The rear end of a hollow servo motor needs a shield that carries the shaft's rear bearing and a brake. Distances are from the motor case's end face, to the rear.

- Motor case: aluminium, Ø73.8, bore Ø64, with three M2.5 threads on Ø69.
- Bearing: 17 × 26 × 5 mm, from 0 to 5 mm, with a wave spring behind it, 0.8 mm high when fitted.
- Brake: Ø43, standing at 7 mm, held by three M2.5 screws on Ø36 that reach 5.6 mm into the shield.
- Three M2.5 pillars on Ø49, with studs 5 mm long, carry a circuit board.
- Nine 1 mm motor cores come out of the case and pass outside the brake.

The brake holds 0.8 Nm. The motor runs at 3,600 rpm and gets warm. Two go into each robot arm: 800 a year.

It is turned from C45. In steel the bearing's seat grows with its ring; in aluminium a 60 K rise would open a 26 mm seat by 26 × 60 × 11.5e-6 = 0.018 mm. Steel also gives strong M2.5 threads in a thin plate. Blackening protects it.

The disc is 7 mm thick, as the brake's place demands. The bearing's seat, Ø26.01, takes 5.8 mm of that for bearing and spring. The 1.2 mm left, with a Ø21 hole for the shaft, only has to hold the spring.

A spigot 1.5 mm long centres the shield in the Ø64 bore. It is a ring just 1.2 mm wide, which leaves room for the motor's windings. Spigot and seat are turned in one chucking, so they run true to each other.

The six threads for brake and pillars go right through. They share three angles, and the case's screws lie 40° away from them. A 5 mm slot, open to the rim, lets the motor's cores out, and the shield can be fitted after they are connected.

CAD program (build123d, mm):

```python
"""End shield 20. z runs to the rear from the drive's output face; the motor case's end face is at z = 76.5."""

import math
from dataclasses import dataclass
from build123d import *

UPPER_ARM = 290
ELBOW_R = 43
ELBOW_CLIP, CLIP_NOTCH = (-7, -26.5), 6  # on the J3 drive's end shield, whose spigot is notched for the tap
SEAL_SEAT = 1.5
CLOSE_FIT = 0.01
LEAD = 0.4
REGISTER_FIT = 0.02
BALL_OD, BALL_W, SPRING_H = 26, 5, 0.8
CASE_FLANGE = 4
GLAND_H = 1.2
STATOR_SEAT, END_TURN, SHIELD_T, SHIELD_SPIGOT = 11, 3.5, 7, 1.5
BRAKE_H = 13
BRAKE_CIRCLE = 36
READER_H = 5
REAR_W = 4
PILLAR_CIRCLE = 49
PILLAR_AT = 90
PILLAR_H = 23
SHIELD_SCREWS_AT = 50
LEAD_AT = 15
LEAD_SLOT_R = 18.5
LEAD_SLOT_W = 5
BOARD_T = 1.6
CLEAR = {2.5: 2.9, 3: 3.4, 4: 4.5, 5: 5.5}
HEAD = {2.5: 4.5, 3: 5.5, 4: 7, 5: 8.5}


@dataclass(frozen=True)
class Size:
    """One of the three sizes of drive, named after its strain wave gear."""

    name: int
    ratio: int
    ring: int  # outside diameter of the circular spline
    teeth: float  # its width
    ring_circle: int
    ring_count: int
    bearing: int  # height of the output bearing
    cup: float  # length of the flexspline
    cup_d: float
    cup_circle: float  # of its eight screws
    cup_screw: int
    cup_grip: int  # their length
    count: int  # screws in the output face
    bolts: int  # screws into the housing
    stack: int
    rotor_d: int
    watts: int
    rated: int
    peak: int
    brake: float  # N m, which the gear bears at its output
    brake_watts: float
    grams: tuple  # circular spline, flexspline, wave generator, outer ring, inner ring, stator, rotor

    case_d = property(lambda g: g.ring + 4)
    bolt_circle = property(lambda g: g.ring + 10)
    flange_d = property(lambda g: g.ring + 16)
    seal_r = property(lambda g: g.flange_d / 2 + SEAL_SEAT)
    register_d = property(lambda g: g.ring - REGISTER_FIT)
    pilot_d = property(lambda g: g.ring - 4)
    out_circle = property(lambda g: g.ring - 14)
    stator_d = property(lambda g: g.ring - 6)
    pocket_d = property(lambda g: g.ring_circle - 5)
    shield_circle = property(lambda g: g.ring - 1)
    boss_d = property(lambda g: g.cup_circle + HEAD[g.cup_screw] + 1.5)
    bolts_at = property(lambda g: 180 / g.bolts)
    out_at = property(lambda g: 90 - 180 / g.count)
    shoulder = property(lambda g: g.bearing + CASE_FLANGE)
    ring_back = property(lambda g: g.bearing + g.cup)
    ring_front = property(lambda g: g.ring_back - g.teeth)
    register = property(lambda g: (g.teeth - GLAND_H) / 2)
    front_ball = property(lambda g: g.ring_back + 2)
    stator_z = property(lambda g: g.ring_back + STATOR_SEAT)
    case_end = property(lambda g: g.stator_z + g.stack + END_TURN + 1)
    brake_z = property(lambda g: g.case_end + SHIELD_T)
    brake_back = property(lambda g: g.brake_z + BRAKE_H)
    tube_end = property(lambda g: g.brake_back + READER_H + REAR_W)
    board_z = property(lambda g: g.brake_z + PILLAR_H)
    board_top = property(lambda g: g.board_z + BOARD_T)


MEDIUM = Size(17, 100, 60, 6.5, 54, 16, 15, 26.5, 43.5, 20.5, 4, 10, 8, 8, 11, 34, 150, 31, 54, 0.45, 3.5, (65, 26, 62, 110, 265, 140, 52))
LARGE = Size(20, 120, 70, 7.5, 62, 16, 16, 29, 51, 24, 5, 10, 8, 12, 16, 41, 240, 60, 82, 0.8, 5, (100, 36, 100, 135, 400, 260, 125))


@dataclass(frozen=True)
class Cap:
    """A white cap, in the frame of the drive under it. Its rim, as (y, z), falls from the neck's side to a skirt."""

    r: float
    top: float
    slant: float
    edge: float
    rim: tuple
    circle: float  # of its three screws
    lugs: tuple  # (angle, z) of their seats in the casting
    rib: float = 6.8  # the width of what ties a post to the wall
    dome: float = 400  # the crown's radius


ELBOW_CAP = Cap(ELBOW_R, 121.5, 11, 4, ((-60, 123), (22, 102), (27, 89), (60, 89)), 72, ((270, 112), (20, 101), (160, 101)), 2)


def frame(origin, x, z):
    return Plane(origin, x_dir=x, z_dir=z).location


X = Vector(1, 0, 0)
Y = Vector(0, 1, 0)
ARM_OUT = 67


@dataclass(frozen=True, eq=False)
class Joint6:
    """An axis. The drive's case sits in one link, with the board's flat (-y) toward the neck; its output is bolted to the other."""

    name: str
    size: Size
    housing: str
    at: Location  # the drive in the housing's frame
    hub: str
    out: Location  # its output in the other link's frame; the cables leave along +y
    mouth: float  # z of the housing's end face
    limit: int
    speed: int
    cap: Cap = None


J3 = Joint6("J3", MEDIUM, "elbow", frame((0, ARM_OUT, 0), -X, -Y), "upper arm", frame((0, ARM_OUT, UPPER_ARM), -X, -Y), 15, 150, 180, ELBOW_CAP)
STANDING = (Align.CENTER, Align.CENTER, Align.MIN)


def polar(r, degrees):
    return r * math.cos(math.radians(degrees)), r * math.sin(math.radians(degrees))


def circle_of(d, count, start=0.0):
    return [polar(d / 2, start + 360 * k / count) for k in range(count)]


def spots(points, z=0.0):
    return Locations(*[(x, y, z) for x, y in points])


def half_section(points):
    """A sketch to revolve about Z, from (r, z) corners; a third number rounds that corner."""
    with BuildSketch(Plane.XZ) as section:
        Polygon(*[p[:2] for p in points], align=None)
        for p in points:
            if len(p) > 2:
                fillet(section.vertices().sort_by_distance((p[0], p[1], 0))[0], p[2])
    return section.sketch


def drill(points, d, z0, z1, at=Location()):
    with Locations(at), spots(points, z0):
        Cylinder(d / 2, z1 - z0, align=STANDING, mode=Mode.SUBTRACT)


def shield_points(g):
    return circle_of(g.shield_circle, 3, SHIELD_SCREWS_AT)


PILLARS = circle_of(PILLAR_CIRCLE, 3, PILLAR_AT)
BRAKE_SCREWS = circle_of(BRAKE_CIRCLE, 3, PILLAR_AT)


def end_shield_section(g):
    body, spigot, ball, lip = g.case_d / 2 - 0.1, (g.stator_d - CLOSE_FIT) / 2, (BALL_OD + CLOSE_FIT) / 2, BALL_OD / 2 - 2.5
    nose, floor = g.case_end - SHIELD_SPIGOT, g.case_end + BALL_W + SPRING_H
    outside = [(spigot - LEAD, nose), (spigot, nose + LEAD), (spigot, g.case_end), (body, g.case_end), (body, g.brake_z)]
    inside = [(lip, g.brake_z), (lip, floor), (ball, floor), (ball, g.case_end + LEAD), (ball + LEAD, g.case_end), (spigot - 1.2, g.case_end), (spigot - 1.2, nose)]
    return outside, inside


g = LARGE

with BuildPart() as shield:
    revolve(half_section(sum(end_shield_section(g), [])), Axis.Z)
    drill(shield_points(g), CLEAR[2.5], g.case_end - SHIELD_SPIGOT, g.brake_z)
    drill(BRAKE_SCREWS + PILLARS, 2.5, g.case_end - SHIELD_SPIGOT, g.brake_z)
    if g is J3.size:
        drill([ELBOW_CLIP], CLIP_NOTCH, g.case_end - SHIELD_SPIGOT, g.case_end)
        drill([ELBOW_CLIP], 3, g.case_end, g.brake_z)
    with BuildSketch(Plane.XY.offset(g.brake_z)), Locations(polar(g.case_d / 2, LEAD_AT)):
        SlotCenterToCenter(g.case_d - 2 * LEAD_SLOT_R, LEAD_SLOT_W, rotation=LEAD_AT)
    extrude(amount=-SHIELD_T - SHIELD_SPIGOT, mode=Mode.SUBTRACT)

result = shield.part
```
